One person pulls and steers a loaded garden wagon by this handle. It hinges on a crosswise M8 bolt 244 mm above the ground, between clevis ears 33 mm apart; the clevis is closed 51 mm behind the bolt. A 12 mm bush for the bolt gets welded through the handle's foot, and two plastic cheeks, moulded to suit your section, fill the space beside it.

In use the hand is at about 750 mm with the handle sloping some 43 degrees above level. Parked, it leans back over a rail 89 mm behind the bolt and 139 mm above it, through a gap 155 mm wide there.

A soft one-piece sleeve goes over the part you hold, after painting. Room for a gloved hand, please. Design for a 400 N pull and 100 N sideways at the grip. 30,000 a year.

From pivot to hand is 506 mm of height at 42.6 degrees, so the grip stands 748 mm from the bolt.

I make it from one round S355 tube, 20 x 1.5 mm, bent at 50 mm centre radius. A straight stem, slim enough for the parking gap, opens into a loop 206 mm across its centre line, with 106 mm of straight bar for the hand. The loop stays open, its end about 30 mm short of the stem, so the sleeve can slide on after painting and no closing weld is needed. One arm then carries the pull: 400 N x 103 mm over 375 mm³ is 110 MPa. The sideways push is worse, about 190 MPa near the foot.

The foot is pierced 12.2 mm for the bush and runs 32 mm past it, which clears the back of the clevis as the handle swings.

CAD program (OpenSCAD, mm):

```openscad
// Handle.

$fn = 96;

LENGTH = 1092;
HEIGHT = 914;
DECK = 317.5;
BOX_L = 965;
STRIP_T = 2;
LEAF_BORE = 4.6;
HINGE_OUT = LEAF_BORE / 2 + STRIP_T;
BED_L = round(BOX_L - 4 * HINGE_OUT);
RAIL_T = 1.2;
CROSS_H = 20;
FLOOR_T = 2.5;
AXLE_X = 310;
WELD_GAP = 0.2;  // of a hole over what is welded into it
PLATE_T = 4;
CROSS_TOP = DECK - RAIL_T - FLOOR_T;
CROSS_LOW = CROSS_TOP - CROSS_H;
BAR_R = 2;
NOTCH_SILL = 68;
LATCH_TIP = 25;
TUBE = 25;
BEND_R = 50;  // one radius for all tubes; the bends have no crease
FRONT_TOP = CROSS_LOW - 3 * PLATE_T;
YOKE_Z = FRONT_TOP - 1.5 * TUBE;
STEER = -6;
CHEEK_D = 64;
HANDLE_D = 20;
HANDLE_T = 1.5;
HANDLE_TAIL = 32;
LOOP_W = 206;
LOOP_ANGLE = 45;
LOOP_END = 28;
BUSH_D = 12;
GRIP_D = 26;
PIVOT_X = (BED_L / 2 + LATCH_TIP + CHEEK_D / 2 + AXLE_X - LENGTH) / cos(STEER);  // from the kingpin
SILL = [(BAR_R - BED_L / 2 + AXLE_X) / cos(STEER) - PIVOT_X, DECK + NOTCH_SILL - BAR_R - YOKE_Z];
LEAN = acos((HANDLE_D / 2 + BAR_R + 0.1) / norm(SILL)) - atan2(SILL[1], SILL[0]);
HANDLE_L = round((HEIGHT - GRIP_D / 2 - YOKE_Z) / cos(LEAN));
eps = 0.01;

// Round bar from a to b, lengthened by the given amount at each end
module rod(a, b, r, before = eps, after = eps) {
    d = b - a;
    translate([a[0], a[1], 0])
        rotate([0, 0, atan2(d[1], d[0])])
            rotate([0, 90, 0])
                translate([0, 0, -before])
                    cylinder(r = r, h = norm(d) + before + after);
}

module bend(centre, start, angle, r) {
    translate([centre[0], centre[1], 0])
        rotate([0, 0, start])
            rotate_extrude(angle = angle)
                translate([BEND_R, 0])
                    circle(r = r);
}

// Solid bar along the handle; over lengthens its two free ends
module handle_path(r, over = 0) {
    slope = tan(LOOP_ANGLE);
    neck_cut = BEND_R * tan(LOOP_ANGLE / 2);  // from a corner to where its bend starts
    loop_cut = BEND_R * tan(45 + LOOP_ANGLE / 2);
    side = LOOP_W / 2 - BEND_R;
    corner = side + loop_cut;
    neck = HANDLE_L - corner / slope;
    bend_x = HANDLE_L - loop_cut * cos(LOOP_ANGLE);
    bend_y = corner - loop_cut * sin(LOOP_ANGLE);

    rod([-HANDLE_TAIL, 0], [neck - neck_cut, 0], r, before = over);
    bend([neck - neck_cut, BEND_R], -90, LOOP_ANGLE, r);
    rod([neck + neck_cut * cos(LOOP_ANGLE), neck_cut * sin(LOOP_ANGLE)], [bend_x, bend_y], r);
    bend([HANDLE_L - BEND_R, side], 0, 90 + LOOP_ANGLE, r);
    rod([HANDLE_L, side], [HANDLE_L, -side], r);
    bend([HANDLE_L - BEND_R, -side], -90 - LOOP_ANGLE, 90 + LOOP_ANGLE, r);
    rod([bend_x, -bend_y], [neck + LOOP_END / slope, -LOOP_END], r, after = over);
}

module bush_hole() {
    rotate([90, 0, 0])
        cylinder(d = BUSH_D + WELD_GAP, h = 2 * HANDLE_D, center = true);
}

module handle() {
    difference() {
        handle_path(HANDLE_D / 2);
        handle_path(HANDLE_D / 2 - HANDLE_T, over = 1);
        bush_hole();
    }
}

handle();
```
